We need 500,000 screw closures a year for a reagent bottle, each a single piece that seals against 0.85 bar, works at -20 to 80 °C, adds no further material to the water, buffer, ethanol or bleach inside, and opens in a gloved hand. With ethanol inside, it is loosened above 60 °C and vents along the thread. The HDPE neck, measured down from its rim, has an 18.6 mm bore with a lead-in 0.4 mm wide and 0.5 mm deep, a flat rim from 19.4 to 21.4 mm across, a single-start right-hand 24-410 buttress thread of 23.7 mm over a 21.4 mm root at 3.175 mm pitch between 2.2 and 10.2 mm, and a bead 27.8 mm across at 15 mm that must stay untouched. The capping machine turns it down with up to 2 N m, which pulls about 410 N through the thread.

With no liner allowed, the seal is moulded in. A ring 3.5 mm long tapers 5 degrees a side: its 18.4 mm nose enters freely, and at 0.5 mm below the rim it is 18.9 mm across, 0.3 mm tight in the bore. Pressure pushes it outwards, which helps. The ceiling then lands on the rim as the stop.

PP, injection moulded, is stiff enough to hold that squeeze at room temperature. It must be an impact copolymer, as plain homopolymer turns brittle near 0 °C. Towards 80 °C any PP softens and the squeeze relaxes, so the first caps must still hold 0.85 bar on the HDPE neck at 80 °C, after a soak at that heat. The core unscrews, and the gate sits in a 0.4 mm dimple on top.

The skirt reaches 13.5 mm below the rim, 1.5 mm short of the bead, and opens to 24.7 mm at its edge to find the thread. An R1.2 corner carries the thread's pull into the top; it ends just outside the rim, so a much larger one would foul it.

For grip there are 46 V grooves, 0.8 mm deep, with at least 1.1 mm of wall behind them. They run out in the rounded top edge, so the cap draws straight from the cavity.

CAD program (build123d, mm):

```python
"""Cap, top up: z = 0 is the skirt's open edge, and the neck's rim meets the ceiling at z = 13.5."""

from math import radians, tan
from build123d import *

HEIGHT = 111.4  # of the capped bottle; RIM_Z, THREAD_Z and CAP_Z are measured from its base
TOP_WALL = 1.5  # of the cap, over the rim
RIM_Z = HEIGHT - TOP_WALL
WALL = 1.4  # of the bottle
DRAFT = 1
NECK_T = 23.7
CAP_T = 24.1
THREAD_D = (NECK_T + CAP_T) / 2  # both threads are drawn plain, midway between the two
ROOT_D, THREAD_START = 21.4, 1.5  # sizes E and S of the 24-410 finish
THREAD_L, FLANK_H = 8, 0.7
BORE_D = ROOT_D - 2 * WALL  # the plug's seat, formed on the core rod
MOUTH_H = 0.5
THREAD_Z = RIM_Z - THREAD_START - FLANK_H
CAP_D, CAP_H, CAP_R = 28.4, 15, 2
BAND_H = 2
GROOVES, GROOVE_W, GROOVE_DEPTH = 46, 1.5, 1
GROOVE_R = 0.3  # at the root of the V
DIMPLE_D, DIMPLE_FLOOR_D, DIMPLE_H = 2, 1.2, 0.4  # sinks the gate mark
PANEL_WALL = 2  # the top inside the plug
LEAD_IN_D, INSIDE_R = 24.7, 1.2  # the radius carries the thread's pull into the top
PLUG_L, PLUG_WALL, PLUG_TAPER = 3.5, 1, 5
PLUG_ROOT_R, PLUG_R = 0.4, 0.2
SQUEEZE = 0.3  # of the plug at the top of the bore, on the diameter
CAP_Z = HEIGHT - CAP_H
CEILING = CAP_H - TOP_WALL
LEAD_IN_H = THREAD_Z - THREAD_L - CAP_Z


def slope(degrees):
    return tan(radians(degrees))


def corners(section, *points):
    return [section.vertices().sort_by_distance(point)[0] for point in points]


def make_groove():
    """One V of the grip; it leans with the skirt and runs out in the rounded edge."""
    root = CAP_D / 2 - BAND_H * slope(DRAFT) - GROOVE_DEPTH
    with BuildPart() as groove:
        with BuildSketch(Location((root, 0, BAND_H), (0, -DRAFT, 0))) as section:
            Polygon((0, 0), (2 * GROOVE_DEPTH, -GROOVE_W), (2 * GROOVE_DEPTH, GROOVE_W), align=None)
            fillet(corners(section, (0, 0)), GROOVE_R)
        extrude(amount=CAP_H)
    return groove.part


thread_d = THREAD_D

r, thread, floor, panel, tip = CAP_D / 2, thread_d / 2, CAP_H - DIMPLE_H, CAP_H - PANEL_WALL, CEILING - PLUG_L
plug = (BORE_D + SQUEEZE) / 2 + MOUTH_H * slope(PLUG_TAPER)
# The plug ring wedges in the bore and seals before the rim lands on the ceiling.
ring = [(plug - PLUG_WALL, panel), (plug - PLUG_WALL + (panel - tip) * slope(DRAFT), tip),
        (plug - PLUG_L * slope(PLUG_TAPER), tip), (plug, CEILING)]
with BuildPart() as cap:
    with BuildSketch(Plane.XZ) as section:
        Polygon((LEAD_IN_D / 2, 0), (r, 0), (r - CAP_H * slope(DRAFT), CAP_H), (DIMPLE_D / 2, CAP_H), (DIMPLE_FLOOR_D / 2, floor),
                (0, floor), (0, panel), *ring, (thread, CEILING), (thread, LEAD_IN_H), align=None)
        fillet(corners(section, (r, CAP_H)), CAP_R)
        fillet(corners(section, (thread, CEILING)), INSIDE_R)
        fillet(corners(section, ring[0]), PLUG_ROOT_R)
        fillet(corners(section, *ring[1:]), PLUG_R)
    revolve(axis=Axis.Z)
    groove = make_groove()
    with PolarLocations(0, GROOVES):
        add(groove, mode=Mode.SUBTRACT)

result = cap.part
```
